The fins of a rack's cooling door need a screen on the side that faces the servers. Air at 3,400 m³/h passes through it, and the whole door may cost only 20 Pa. A 12 mm test finger must not get through. Technicians take the screen off the hung door to clean the fins.

Use the door's middle as y = 0 and the rack's base as z = 0, in mm. The screen lies on a flat back panel with a window 460 wide and 1,596 high, centred on y = 15, z = 1,110. The fins begin 3.5 behind the panel's face. M5 threads are ready behind 7.5 mm holes in the panel, at y = -233 and 263, z = 330, 720, 1,110, 1,500 and 1,890. Two lifting handles stay on the panel: their feet are at the same y, z = 1,140 and 1,260, on 15 mm washers.

We build 2,000 doors a year, one screen each.

Open area matters most, so the holes are long slots, 43 x 10 mm, at 46 x 12 mm pitch. That leaves 430 / 552 = 78% open across the field, and the 10 mm width keeps the test finger out.

The sheet is 1.2 mm DC01 steel. A turret with a cluster tool punches the 1,320 slots, and the sheet is levelled and powder-coated. The webs are 2 and 3 mm wide, more than the sheet's thickness, so they survive punching.

The slotted field is 460 x 1,584 mm and matches the window. The sheet is 516 x 1,626 mm, and its plain border reaches the ten threads. Its screw holes are 7.5 mm: flanged heads cover them, and the play takes up scatter between panel and threads.

A notch of 20 x 150 mm in each long edge passes round a handle's feet and washers. The screen therefore comes off with ten screws, and the handles stay in place.

The part in FreeCAD (millimetres):

```python
"""Inner guard. It comes off the hung door by itself, to clean the fins.

Drawn lying flat: X here is the door's y, Y is its z, and the face at Z = 0 lies on the back panel.
"""

import FreeCAD as App
import Part
from FreeCAD import Vector

PANEL = 1.2
BACK_HOLES, BAND = ((43, 10), (46, 12), (10, 132)), 3
COIL_Z = 300
HEAD_Y = -220
TAIL_Y = 250
PACK_H = 180
PACKS = 9
COIL_TOP = COIL_Z + PACKS * PACK_H
M5_FLOAT = 7.5
SHEET_SCREW_Y, HANDLE_FEET = (HEAD_Y - 13, TAIL_Y + 13), (1140, 1260)
GUARD_SCREWS = [(y, z) for y in SHEET_SCREW_Y for z in range(COIL_Z + 30, COIL_TOP, 390)]
BACK_FIELD = ((HEAD_Y + TAIL_Y) / 2, (COIL_Z + COIL_TOP) / 2)
INNER_GUARD = (516, 1626)
HANDLE_NOTCH = (20, 150)


def plate(size, centre):
    """A rectangle of panel thickness, centred on a point."""
    (length, width), (x, y) = size, centre
    return Part.makeBox(length, width, PANEL, Vector(x - length / 2, y - width / 2, 0))


def perforated(blank, centre, holes):
    """A panel with its field of air holes, a band of rows at a time."""
    size, (across, up), (columns, rows) = holes
    field = (across * columns, up * rows)
    left, bottom = centre[0] - field[0] / 2, centre[1] - field[1] / 2
    band_h = up * BAND
    band = plate((field[0], band_h), (centre[0], bottom + band_h / 2)).cut(
        [
            plate(size, (left + (column + 0.5) * across, bottom + (row + 0.5) * up))
            for column in range(columns)
            for row in range(BAND)
        ]
    )
    bands = [band.translated(Vector(0, i * band_h, 0)) for i in range(rows // BAND)]
    frame = blank.cut(plate(field, centre))
    return frame.multiFuse(bands)


HANDLE_NOTCHES = [(BACK_FIELD[0] + side * (INNER_GUARD[0] - HANDLE_NOTCH[0]) / 2, sum(HANDLE_FEET) / 2) for side in (-1, 1)]

notches = [plate(HANDLE_NOTCH, centre) for centre in HANDLE_NOTCHES]
screws = [Part.makeCylinder(M5_FLOAT / 2, PANEL, Vector(y, z, 0)) for y, z in GUARD_SCREWS]
blank = plate(INNER_GUARD, BACK_FIELD).cut(notches + screws)

result = perforated(blank, BACK_FIELD, BACK_HOLES)
Part.show(result)
```
